This shaft carries everything that turns in a 200 W servo motor, 100,000 a year. Positions run rearward from the mounting face.

- Output end: 14 h6, reaching to −30; key 5 x 5 x 22 to DIN 6885; M5 thread in the end.
- Front bearing: bore 15, from 2.5 to 13.5.
- Rotor core: bore 16, from 19.5 to 47.5, with an inner tab 1.9 wide and 0.8 high. Dimples 1 mm across stand 0.3 out of its front face at radius 9.6.
- Inertia disc: bore 12, from 53.5 to 62.2.
- Rear bearing: bore 10, from 66 to 74. The encoder hub must clamp its inner ring.
- Encoder hub: socket 8 mm across, from 74 to 77.5, held by a central M3 screw.
- Core, disc and rear bearing go on from the rear.
- Loads: 245 N radial at −15, 98 N axial either way, 1.91 N m peak, up to 5,000 rpm.
- Metal must be spare between front bearing and core for balancing.

The bearings' centres are at 8 and 70, so the side load bends the shaft by 245 x 23 = 5.6 N m. On the 15 mm journal that is 17 MPa. Plain C45 is ample, and the seats decide the design more than strength does.

The shaft is turned from both ends, and all six seats are then ground in one holding so that they share an axis. From the core rearward the diameters step down, 16, 14, 12, 10 and 8 mm, so each part slides freely to its own seat. Grooves 1 mm wide and 0.2 mm deep let the wheel run out at five shoulders.

A 19 mm collar separates front bearing and core, and takes the balance drilling. Its 0.8 mm chamfer clears the core's dimples. A 2 mm groove takes the tab and clocks the core. The rear journal stops 0.2 mm short of the bearing's face, so the hub presses on the ring and not on the shaft. Between keyway floor and M5 thread 1.5 mm of steel remains.

CAD program (CadQuery, mm):

```python
"""Shaft."""

import math
import cadquery as cq

FRAME_L = 69.5
LEAD_IN = 0.5
TAPER_L = 1  # of the long lead-ins
EDGE_BREAK = 0.3
RELIEF_W = 1  # grooves at shoulders
RELIEF_DEPTH = 0.2
SHAFT_PLAY = 0.006  # h6
JOURNAL_GRIP = 0.01  # m5 journals
CORE_GRIP = 0.05  # x6, ground, in the core's punched bore
DISC_GRIP = 0.025  # r6, ground, in the disc's reamed bore
TAIL_END_PLAY = 0.02
KEY_GRIP = 0.02  # P9
PITCH = {2: 0.4, 2.5: 0.45, 3: 0.5, 5: 0.8}
DRILL_POINT = 140
HUB_SCREW_D = 3
FRONT_BEARING_BORE, FRONT_BEARING_W = 15, 11  # 6202, sealed, clearance C3
REAR_BEARING_BORE, REAR_BEARING_W = 10, 8  # 6000, sealed, clearance C3
FRONT_CLIP_T = 1.5  # DIN 472 35 x 1.5
FRONT_CLIP_AT = -1.5
PLATE_T = 0.8
WAVE_H = 1.7  # height of the wave washer in front of the front bearing, as fitted
PLATE_AT = FRONT_CLIP_AT + FRONT_CLIP_T
WAVE_AT = PLATE_AT + PLATE_T
FRONT_BEARING_AT = WAVE_AT + WAVE_H
BRACKET_T = 4.5
BRACKET_END = FRAME_L + BRACKET_T
REAR_BEARING_AT = BRACKET_END - REAR_BEARING_W
STACK_AT = 19.5
LAMINATION_T = 0.5
LAMINATIONS = 56
STACK = LAMINATIONS * LAMINATION_T
STACK_END = STACK_AT + STACK
RESIN_END = 57.5  # rear end of the stator's resin; the disc's rim runs 1 mm behind it
CORE_BORE = 16
TAB_GROOVE_W = 2
TAB_GROOVE_H = 1
TAB_FLOOR = CORE_BORE / 2 - TAB_GROOVE_H
DISC_HUB_L = 5
DISC_BORE = 12
DISC_AT = RESIN_END + 1
DISC_SHOULDER = DISC_AT - DISC_HUB_L
BALANCE_D = 3
COLLAR_BALANCE_AT = 16.3
COLLAR_BALANCE_DEPTH = 1.4
SHAFT_D = 14  # h6
SHAFT_OUT = 30
JOURNAL_FROM = -1.5
JOURNAL_END = BRACKET_END - 0.2  # short of the inner ring's face, so that the hub clamps the ring
COLLAR_D = 19
COLLAR_CHAMFER = 0.8  # clears the core's dimples
CORE_SEAT_END = STACK_END + 1.5
SPACER_D = 14
TAIL_END_D = 8
SHAFT_END = 77.2
KEY_W = 5  # DIN 6885 form A
KEY_L = 22
KEY_AT = -18
KEYWAY_DEPTH = 3
END_HOLE = 5  # M5
END_THREAD = (10, 12)  # tapped, drilled
TAIL_THREAD = (7.5, 9)


def tan(degrees):
    return math.tan(math.radians(degrees))


def turned(points):
    """A half section in the XZ plane, revolved about the Z axis."""
    return cq.Workplane("XZ").polyline(points).close().revolve(360, (0, 0, 0), (0, 1, 0))


def tapped_hole(d, tapped, drilled):
    """A blind tapped hole that runs down from z = 0."""
    core = (d - PITCH[d]) / 2
    return turned([(0, 0), (d / 2, 0), (d / 2, -tapped), (core, -tapped), (core, -drilled), (0, -drilled - core / tan(DRILL_POINT / 2))])


def drilled_hole(d, depth):
    """A blind hole that runs down from z = 0."""
    return turned([(0, 0), (d / 2, 0), (d / 2, -depth), (0, -depth - d / 2 / tan(DRILL_POINT / 2))])


FRONT_SHOULDER = FRONT_BEARING_AT + FRONT_BEARING_W
SHAFT_SEATS = [SHAFT_D - SHAFT_PLAY, FRONT_BEARING_BORE + JOURNAL_GRIP, CORE_BORE + CORE_GRIP, DISC_BORE + DISC_GRIP, REAR_BEARING_BORE + JOURNAL_GRIP,
               TAIL_END_D - TAIL_END_PLAY]  # ground in one holding, from the output end to the tail


def shaft_outline():
    """The shaft's half section, from the output end to the tail."""
    out, front, core, disc, rear, tail = (d / 2 for d in SHAFT_SEATS)
    collar, spacer = COLLAR_D / 2, SPACER_D / 2
    return [
        (0, -SHAFT_OUT),
        (out - LEAD_IN, -SHAFT_OUT), (out, LEAD_IN - SHAFT_OUT),
        (out, JOURNAL_FROM - TAPER_L), (front, JOURNAL_FROM), (front, FRONT_SHOULDER),
        (collar - EDGE_BREAK, FRONT_SHOULDER), (collar, FRONT_SHOULDER + EDGE_BREAK),
        (collar, STACK_AT - COLLAR_CHAMFER), (collar - COLLAR_CHAMFER, STACK_AT),
        (core, STACK_AT), (core, CORE_SEAT_END - TAPER_L), (core - LEAD_IN, CORE_SEAT_END),
        (spacer, CORE_SEAT_END), (spacer, DISC_SHOULDER),
        (disc, DISC_SHOULDER), (disc, REAR_BEARING_AT - LEAD_IN), (disc - EDGE_BREAK / 2, REAR_BEARING_AT),
        (rear, REAR_BEARING_AT), (rear, JOURNAL_END - EDGE_BREAK), (rear - EDGE_BREAK, JOURNAL_END),
        (tail, JOURNAL_END), (tail, SHAFT_END - EDGE_BREAK), (tail - EDGE_BREAK, SHAFT_END),
        (0, SHAFT_END),
    ]


SHAFT_RELIEFS = [(FRONT_BEARING_BORE, FRONT_SHOULDER - RELIEF_W), (CORE_BORE, STACK_AT), (DISC_BORE, DISC_SHOULDER), (REAR_BEARING_BORE, REAR_BEARING_AT),
                 (TAIL_END_D, JOURNAL_END)]  # seat and start


def make_shaft():
    shaft = turned(shaft_outline())
    for seat, z in SHAFT_RELIEFS:
        relief = (
            cq.Workplane("XY", origin=(0, 0, z))
            .circle((COLLAR_D + 1) / 2)
            .circle(seat / 2 - RELIEF_DEPTH)
            .extrude(RELIEF_W)
        )
        shaft = shaft.cut(relief)

    keyway = (
        cq.Workplane("YZ", origin=(SHAFT_D / 2 - KEYWAY_DEPTH, 0, KEY_AT))
        .slot2D(KEY_L, KEY_W - KEY_GRIP, 90)
        .extrude(KEY_W)
    )
    # clocks the rotor core
    tab_groove = (
        cq.Workplane("YZ", origin=(TAB_FLOOR, 0, (STACK_AT + CORE_SEAT_END) / 2))
        .slot2D(CORE_SEAT_END - STACK_AT + TAB_GROOVE_W, TAB_GROOVE_W, 90)
        .extrude(KEY_W)
    )
    end_hole = tapped_hole(END_HOLE, *END_THREAD).rotate((0, 0, 0), (1, 0, 0), 180).translate((0, 0, -SHAFT_OUT))
    tail_hole = tapped_hole(HUB_SCREW_D, *TAIL_THREAD).translate((0, 0, SHAFT_END))
    balance_hole = (
        drilled_hole(BALANCE_D, COLLAR_BALANCE_DEPTH)
        .rotate((0, 0, 0), (0, 1, 0), -90)
        .translate((-COLLAR_D / 2, 0, COLLAR_BALANCE_AT))
    )
    return shaft.cut(keyway).cut(tab_groove).cut(end_hole).cut(tail_hole).cut(balance_hole)


result = make_shaft()
```
